This plate closes the rear of a small stepper motor and bolts it to a printer's flat steel frame. We need 300,000 a year.

Take the shaft axis as datum, with +X toward the terminals.
- Frame: two M3.5 screws with 7 mm heads, 60 mm apart, centred on the axis, on a line at 45 degrees.
- Inside: the flat bottom of a 40 mm steel cup. It has five 3.0 mm holes on a 15 mm radius, at 18, 90, 162, 234 and 306 degrees, for joining the two. A mandrel centres them. A 4 mm jig hole at 15 mm on +X must stay open.
- Centre: a bronze bush with a 5.6 mm body, clinched in, its flange on the frame side. The flange is 7.2 mm across and stands 0.6 mm proud of the plate.
- A spring stands on the inner face out to 9.5 mm radius.

In a jam the gears push sideways with 20 N, 18.4 mm above the frame. Much of the 3.8 W of coil heat leaves this way.

The plate has to lie flat on the frame, carry heat and weld to a steel cup, so it is stamped from 0.8 mm galvanised steel in a progressive die.

The outline is a diamond. Its sides touch the cup's 40 mm circle, so the whole bottom is covered, and run out to two ears of 4 mm radius. The ears take the 7 mm heads and leave 2 mm of metal round each 4 mm hole.

The jam makes 20 x 18.4 = 368 N mm. Across the line of the ears, the plate tips about an edge 20 mm out, so each screw holds about 9 N. Head and cup are 6.5 mm apart, so at the head's edge that force bends a section 14 mm wide to about 40 MPa.

Five half-sheared pegs, 2.8 mm across and 0.3 mm high, enter the cup's holes with 0.1 mm a side, so the mandrel does the centring. They need no rivets and leave only shallow dimples on the frame side. The bush's hole is 5.7 mm.

The bush's flange would hold the plate 0.6 mm off an unbroken frame, where it would rock and pass little heat. So the frame must have a 9 mm hole on the shaft axis, which clears the flange by 0.9 mm a side, before the motor is bolted on.

CAD program (build123d, mm):

```python
"""Mounting plate."""

import math
from build123d import *

PLATE = 0.8
CAN_D = 40.0
EAR_PITCH, EAR_R, EAR_HOLE_D, EAR_ANGLE = 60.0, 4.0, 4.0, 45  # clearance holes for two M3.5 screws
PEG_CIRCLE_R, PEG_D, PEG_H, PEG_COUNT, PEG_ANGLE = 15.0, 2.8, 0.3, 5, 270  # half-sheared pegs
JIG_HOLE_D = 4.0  # on the peg circle, toward the terminals
BUSH_HOLE_D = 5.7
ON_Z = (Align.CENTER, Align.CENTER, Align.MIN)


def polar(radius, angle):
    return Vector(radius, 0).rotate(Axis.Z, angle)


def mounting_outline():
    """A diamond whose sides touch the can and end in two round ears."""
    spread = math.degrees(math.acos((CAN_D / 2 - EAR_R) / (EAR_PITCH / 2)))
    with BuildSketch() as outline:
        with BuildLine():
            for a in (EAR_ANGLE, EAR_ANGLE + 180):
                ear = polar(EAR_PITCH / 2, a)
                CenterArc(ear, EAR_R, a - spread, 2 * spread)
                CenterArc((0, 0), CAN_D / 2, a + spread, 180 - 2 * spread)
                for side in (a - spread, a + spread):
                    Line(ear + polar(EAR_R, side), polar(CAN_D / 2, side))
        make_face()
    return outline.sketch


with BuildPart() as plate:
    extrude(mounting_outline(), amount=PLATE)
    with PolarLocations(EAR_PITCH / 2, 2, EAR_ANGLE):
        Hole(EAR_HOLE_D / 2)
    Hole(BUSH_HOLE_D / 2)
    with Locations((PEG_CIRCLE_R, 0)):
        Hole(JIG_HOLE_D / 2)
    with PolarLocations(PEG_CIRCLE_R, PEG_COUNT, -PEG_ANGLE):
        Cylinder(PEG_D / 2, PLATE + PEG_H, align=ON_Z)
        Cylinder(PEG_D / 2, PEG_H, align=ON_Z, mode=Mode.SUBTRACT)

result = plate.part
```
